This part brings a permanent magnet's flux to the middle of a holding magnet's working face. Take its seat on the magnet as zero.

The magnet is a disc 18 mm across, and a 0.05 mm film of adhesive lies between the two. The working face is 16.9 mm above the seat and must lie in one plane with the steel rim around it, within 0.02 mm. The seat's own height varies by up to 0.17 mm against that rim. A plastic coil tube surrounds the part, 18.3 mm at its narrowest, and ends at 15.9 mm. Potting resin fills the space above it to 16.4 mm and runs into the tube's mouth.

The work pulls the part outwards with 75 N, and it carries about 1 T. It reaches about 65 °C in oily air. Assemblers will handle 10,000 a year, so it should be hard to fit wrongly.

At 1 T, mild steel is far from saturation, so S235 bar will do, turned, ground at the ends and nickel plated. An 18 mm diameter matches the magnet and leaves 0.3 mm of play in the coil tube.

No ordinary fit brings the face level when the seat varies by 0.17 mm. The pole therefore goes in 0.25 mm too long and is ground together with the rim after potting, to 16.9 mm. Both ends start with a 0.35 mm chamfer; grinding leaves 0.1 mm at the face.

Two grooves, 1.1 mm wide and 0.4 mm deep, lie equally far from the ends of the unground piece, so it fits either way up. The front one fills with resin and keys the pole: 75 N on its 22 mm² shoulder is 3.4 MPa. The rear one traps spare adhesive. The bond itself sees 75 / 235 = 0.32 MPa.

The part in FreeCAD (millimetres):

```python
"""Centre pole."""

import FreeCAD as App
import Part
from FreeCAD import Vector

BODY_L = 30
BASE_T = 11.5
FACE_STOCK = 0.25
POLE_D, POLE_EDGE = 18, 0.1
MAGNET_T = 1.5
FILM_T = 0.05  # glass beads in the adhesive hold this against the magnet's pull
MAGNET_Z = BASE_T + FILM_T
POLE_Z = MAGNET_Z + MAGNET_T + FILM_T
POLE_L = BODY_L - POLE_Z
GROOVE_LAND, GROOVE_W, GROOVE_DEPTH = 1, 1.1, 0.4  # keys the pole in the resin


def circles(part):
    return [e for e in part.Edges if isinstance(e.Curve, Part.Circle)]


def make_pole():
    """Alike at both ends until the face is ground: the front groove keys in the resin, the rear one traps spare adhesive."""
    pole = Part.makeCylinder(POLE_D / 2, POLE_L + FACE_STOCK)
    pole = pole.makeChamfer(POLE_EDGE + FACE_STOCK, circles(pole))
    for z in (GROOVE_LAND + FACE_STOCK, POLE_L - GROOVE_LAND - GROOVE_W):
        ring = Part.makeCylinder(POLE_D, GROOVE_W, Vector(0, 0, z))
        core = Part.makeCylinder(POLE_D / 2 - GROOVE_DEPTH, GROOVE_W, Vector(0, 0, z))
        pole = pole.cut(ring.cut(core))
    return pole.cut(Part.makeCylinder(POLE_D, POLE_D, Vector(0, 0, POLE_L)))


result = make_pole()
Part.show(result)
```
